Each of a toy's two trailing wheels runs on its own short axle, fixed in a plastic leg and pressed in by hand through the wheel. Taking the leg's middle plane as datum, the leg has a blind hole of 1.94 mm from 0.6 mm out to its hub face at 5.0 mm. The wheel is 2.8 mm wide, with a 2.12 mm bore and a 4.6 mm hub on its outer face, and it must turn freely without coming off. At worst the whole toy, 1.2 N, stands on one wheel. Floors may be damp. With two in each toy, 200,000 are needed a year.

The shank is 2.0 mm, which grips the leg's hole by 0.06 mm and leaves the wheel 0.12 mm to run in. Strength does not decide anything: 1.2 N at 1.6 mm from the hub face gives 1.2 × 1.6/0.785 = 2.4 MPa.

The piece is headed from steel wire, because a head is the simplest way to retain the wheel. It is 3.6 mm across, wider than the bore yet within the wheel's hub, and 0.8 mm thick. Under the head the shank is 7.6 mm long. When its tip bottoms in the leg, the head stands at 8.2 mm, and the wheel has 0.4 mm of end play however hard the child presses. The tip has a 0.3 mm chamfer to enter the hole. It is knurled for grip, with crests no larger than the shank, so that the wheel still slips over it. Bare steel would rust on a damp floor and bind the wheel, so the finished pin is nickel-plated, and its 2.0 mm is measured over the plating.

CAD program (CadQuery, mm):

```python
"""Tail axle. A headed pin for each wheel. Its tip is knurled, with crests no larger than the shank, and bottoms in the leg.

The knurl is not drawn. The pin stands on its tip: z = 0 lies 0.6 mm from the leg's middle plane, and z runs outward to the head.
"""

import cadquery as cq

WALL = 1.2
PLAY = 0.2
LEAD = 0.3  # how far the head's radius narrows toward its outer face
AXLE_D = 2
SHAFT_CHAMFER = 0.3
TAIL_HALF = 8
TAIL_AXLE_X, TAIL_AXLE_HEAD = (WALL / 2, TAIL_HALF + PLAY), (3.6, 0.8)  # from its tip to under its head


def tail_axle_profile():
    (tip, neck), (head_d, head_t) = TAIL_AXLE_X, TAIL_AXLE_HEAD
    r, length = AXLE_D / 2, neck - tip
    return [(0, 0), (r - SHAFT_CHAMFER, 0), (r, SHAFT_CHAMFER), (r, length), (head_d / 2, length), (head_d / 2 - LEAD, length + head_t), (0, length + head_t)]


profile = tail_axle_profile()

shaft = cq.Workplane("XZ").polyline(profile).close().revolve(360, (0, 0), (0, 1))

result = shaft
```
